The base carries a small hot-air engine and its spirit lamp on a desk. Measured from the centre of its top face, the engine's frame stands on the centreline 21 mm toward the wheel end, on a sole 37.5 x 12 mm with two M4 threaded holes 18 mm apart, tightened to 0.7 N m. The lamp, 34 mm across the foot, stands 64 mm toward the other end and 16 mm to one side. It must not slide, and needs about 40 mm below a glass tube whose underside is 32.5 mm above the top face. A label of 41 x 16 mm lies flat 61 mm toward the wheel end and 29 mm to the lamp's side, and four stick-on feet, 10 mm across, go underneath. The base may take up to 200 x 100 x 20 mm; 10,000 are needed a year, cheap but handsome.

Beech suits a cheap base that should look good: a planed board is routed on both sides and varnished red-brown. It measures 180 x 90 x 16 mm, which leaves flat room for the label at one end and the lamp at the other.

The lamp sits in a recess 35 mm across and 7 mm deep. That stops it sliding and gives 39.5 mm under the tube, with 9 mm of wood left below.

Threads in wood are weak, so the frame's screws come from below through 4.5 mm holes. Each head is sunk in a counterbore 13 mm across and 8 mm deep, wide enough for a 12 mm washer. At 0.7 N m a screw pulls about 875 N, which such a washer spreads to 9 MPa on the 8 mm of wood above it.

The edge is stepped and rounded with 6 mm and 1 mm radii for looks, and the bottom edge has a 1.5 mm radius.

The part in FreeCAD (millimetres):

```python
"""Base. The origin is the centre of the underside, so the top face is at z = 16; the wheel end is toward -X, the lamp's side +Y."""

import FreeCAD as App
import Part
from FreeCAD import Vector

BASE_L, BASE_W, BASE_H = 180, 90, 16
STEP_IN, STEP_H = 6, 3
EDGE_R, CORNER_R, TOP_R, BOTTOM_R = 6, 2, 1, 1.5
RECESS_D, RECESS_DEPTH, RECESS_AT = 35, 7, (64, 16)  # takes the spirit lamp, a loose accessory that is left out
BOLT_PITCH = 18
BOLT_HOLE, BOLT_SINK_D, BOLT_SINK = 4.5, 13, 8
BRACKET_X = -21


def centred_box(length, width, height):
    return Part.makeBox(length, width, height, Vector(-length / 2, -width / 2, 0))


def top_edges(shape):
    return max(shape.Faces, key=lambda f: f.CenterOfMass.z).Edges


def bottom_edges(shape):
    return min(shape.Faces, key=lambda f: f.CenterOfMass.z).Edges


outline = centred_box(BASE_L, BASE_W, BASE_H)
outline = outline.makeFillet(CORNER_R, [e for e in outline.Edges if e.BoundBox.ZLength > 1])
step = centred_box(BASE_L - 2 * STEP_IN, BASE_W - 2 * STEP_IN, BASE_H)

base = centred_box(BASE_L, BASE_W, BASE_H - STEP_H)
base = base.makeFillet(EDGE_R, top_edges(base))
base = base.common(outline).removeSplitter()
base = base.makeFillet(BOTTOM_R, bottom_edges(base))
base = base.fuse(step).removeSplitter()

recess = Part.makeCylinder(RECESS_D / 2, RECESS_DEPTH, Vector(*RECESS_AT, BASE_H - RECESS_DEPTH))
base = base.cut(recess)
base = base.makeFillet(TOP_R, top_edges(base))

for x in (BRACKET_X - BOLT_PITCH / 2, BRACKET_X + BOLT_PITCH / 2):
    base = base.cut(Part.makeCylinder(BOLT_HOLE / 2, BASE_H, Vector(x, 0, 0)))
    base = base.cut(Part.makeCylinder(BOLT_SINK_D / 2, BOLT_SINK, Vector(x, 0, 0)))

result = base
Part.show(result)
```
